We need the shell that closes a thyristor's case. It is live, and a glass disc fused into its mouth carries the two terminals.

Datum: the plane of the weld, z up, on the case's axis. Below lies a steel ring, 21 mm outside, with a weld rib 0.2 mm wide at 20 mm diameter. The ring lies on a hexagon 22 mm across flats that a spanner must still reach from above. A copper rim, 17.2 mm in diameter, rises to z = 2.3 and should centre the shell.

The glass expands 5.0 ppm/K and fills the mouth from z = 10.7 to 16.2. Through it pass a 4.9 mm stem at x = -1, y = 1.4 and a 1.6 mm tube at y = -3.4. Leave 3.5 mm of air to both. Inside, a conductor reaches 5.8 mm from the axis; leave 2 mm.

The shell carries an upward pull of 39.2 N on the stem and 9.8 N on the tube, and stays gas-tight from -40 to 125 °C. Volume: 50,000 a year.

The glass decides the metal: Kovar expands nearly as it does, so the seal survives cooling from the furnace. Sheet of 0.5 mm is drawn in stages to 18.4 mm outside. The 17.4 mm bore slips over the copper rim with 0.1 mm all round and clears the inner conductor by 2.9 mm.

The flange is 21 mm across, inside the spanner flats. Its underside is flat for 1 mm, with the weld rib under the middle.

The shoulder's outside radius is 1.5 mm, three walls, which draws without thinning the corner much. The whole top is then punched out at 16.4 mm. That cut falls within the shoulder, so an inward lip remains, and the glass sits under it when the terminals are pulled. The opening stands 4.0 mm from both stem and tube.

The part in build123d (millimetres):

```python
"""Cap."""

from build123d import *

HEX_H = 4.7
RING_D = 21
RING_T = 0.5
RIB_H = 0.2
CAP_D, CAP_T, CAP_TOP_Z, SHOULDER_R = 18.4, 0.5, 21.6, 1.5
FLANGE_D, FLANGE_R = RING_D, 0.3
OPENING_D = 16.4  # 4 through the air from both stems
FLANGE_Z = HEX_H + RING_T + RIB_H
CAP_H = CAP_TOP_Z - FLANGE_Z


def cap_form(inset, flange_d=FLANGE_D):
    """The solid under the cap's outer skin (inset 0) or inner skin (inset CAP_T)."""
    r, top, foot = CAP_D / 2 - inset, CAP_H - inset, CAP_T - inset
    with BuildPart() as form:
        with BuildSketch(Plane.XZ) as section:
            Polygon((0, -CAP_H), (flange_d / 2, -CAP_H), (flange_d / 2, foot), (r, foot), (r, top), (0, top), align=None)
            fillet(section.vertices().sort_by_distance((r, top))[0], SHOULDER_R - inset)
            fillet(section.vertices().sort_by_distance((r, foot))[0], FLANGE_R + inset)
        revolve(axis=Axis.Z)
    return form.part


with BuildPart() as cap:
    add(cap_form(0))
    add(cap_form(CAP_T), mode=Mode.SUBTRACT)
    Hole(OPENING_D / 2)

result = cap.part
```
